Each track unit of the carrier needs an outer cover to keep branches and feet away from its rollers. Take zero midway between the four posts that carry it, on the plane of their ends. The posts have M6 threads at ±332 along and ±50 up.

The sprocket axis lies 503 behind zero, the idler axis 487 ahead, both at mid-height. The sprocket's shaft ends 4.3 inboard of the post plane. The track's edge is 16.3 inboard; its inner surface runs 106 above mid-height and 106 to 114 below, and curls round both axes at a radius of 106. Outboard, we allow 15 including screw heads.

The crew removes the cover to tension the track. It gets knocks, mud and hosing, and weighs on its posts with three times its own weight on rough ground. 120 a year.

A large, light cover that takes knocks wants folded sheet. I use 2.66 mm S235, laser cut and powder coated green. A flat sheet this long would bend and rattle between posts 664 mm apart, so the top and bottom edges fold inboard as lips, 20 deep over the outside.

The height is 192, so the lips sit 96 from mid-height and clear the track's inner surface by 10, or by 6.5 at their front ends, where it starts to curl. They reach about 1 mm past the track's edge, inside its loop, which narrows the gap that a branch could enter.

The lips run along the straight 1,026 mm only. The ends are round and flat, 180 high, which stops them clear of the bends. The face stays on the post plane, so the shaft's end keeps its 4.3 mm.

Four 7 mm holes take the M6 screws with room for the posts' welding tolerance. Eight chevrons and a central rosette are cut in the same laser run; thin branches can still pass through them.

CAD program (build123d, mm):

```python
"""Side plate. x runs along it and z points inboard from its outer face, so the posts' ends lie at z = 2.66."""

from math import acos, sin, tan
from build123d import *

CUT = Mode.SUBTRACT
THICK_SHEET = 2.66
SIDE_STRAIGHT = 1026
SIDE_H = 192
SIDE_LIP = 20
SIDE_END_R = SIDE_H / 2 - 2 * THICK_SHEET - 0.5
SIDE_SCREWS = [(sy * 332, sz * 50) for sy in (-1, 1) for sz in (-1, 1)]
CHEVRON_FIRST, CHEVRON_PITCH, CHEVRON_LENGTH, CHEVRON_HALF, CHEVRON_THICK = 181, 118, 104, 52, 34
ROSETTE_SLOT_R, ROSETTE_HOLE_R = 23, 43


def rounded_path(points, radii, closed=False):
    """Lines through the points, with an arc of the given radius at each corner."""
    points, ends, edges = [Vector(p) for p in points], [], []
    for k, (p, r) in enumerate(zip(points, radii)):
        if not r or not closed and k in (0, len(points) - 1):
            ends.append((p, None, p))
            continue
        a, b = (points[k - 1] - p).normalized(), (points[(k + 1) % len(points)] - p).normalized()
        half = acos(a.dot(b)) / 2
        ends.append((p + a * (r / tan(half)), p + (a + b).normalized() * (r / sin(half) - r), p + b * (r / tan(half))))
    for k, (start, middle, end) in enumerate(ends):
        if middle is not None:
            edges.append(Edge.make_three_point_arc(start, middle, end))
        following = ends[(k + 1) % len(ends)][0]
        if (closed or k < len(ends) - 1) and (following - end).length > 1e-6:
            edges.append(Edge.make_line(end, following))
    return edges


def outline(corners):
    """A face through corners (x, y) or (x, y, radius)."""
    face = Face(Wire(rounded_path([c[:2] for c in corners], [c[2] if len(c) > 2 else 0 for c in corners], closed=True)))
    return face if face.normal_at().Z > 0 else -face


def folded(points, t):
    """The section of a sheet that lies left of the points, with square bends of inside radius t."""
    ways = [(Vector(b) - Vector(a)).normalized() for a, b in zip(points, points[1:])]
    near, far = [], []
    for p, a, b in zip(points, [None, *ways], [*ways, None]):
        way = b if a is None else a if b is None else a + b
        turn = 0 if a is None or b is None else round(a.cross(b).Z)
        near.append((*p, {0: 0, 1: 2 * t, -1: t}[turn]))
        far.append((p[0] - way.Y * t, p[1] + way.X * t, {0: 0, 1: t, -1: 2 * t}[turn]))
    return outline(near + far[::-1])


def side_plate_holes():
    chevron = outline([(0, 0, 0.8), (-CHEVRON_LENGTH, CHEVRON_HALF, 0.8), (-CHEVRON_THICK, 0, 1), (-CHEVRON_LENGTH, -CHEVRON_HALF, 0.8)])
    with BuildSketch() as sketch:
        for k in range(4):
            with PolarLocations(CHEVRON_FIRST + k * CHEVRON_PITCH, 2):
                add(chevron)
        with PolarLocations(ROSETTE_SLOT_R, 4):
            add(outline([(6, -6, 3), (6, 6, 3), (0, 16, 1.5), (-6, 7, 3), (-6, -7, 3), (0, -16, 1.5)]))
        with PolarLocations(ROSETTE_HOLE_R, 8):
            add(outline([(-7, -7, 1.5), (8, -4.5, 1.5), (8, 4.5, 1.5), (-7, 7, 1.5)]))
        with Locations(*SIDE_SCREWS):
            Circle(3.5)
    return sketch.sketch


half = SIDE_H / 2
with BuildPart() as piece:
    extrude(Plane.YZ * folded([(-half, SIDE_LIP), (-half, 0), (half, 0), (half, SIDE_LIP)], THICK_SHEET), SIDE_STRAIGHT / 2, both=True)
    with BuildSketch():
        SlotCenterToCenter(SIDE_STRAIGHT, 2 * SIDE_END_R)
    extrude(amount=THICK_SHEET)
    extrude(side_plate_holes(), THICK_SHEET, mode=CUT)

result = piece.part
```
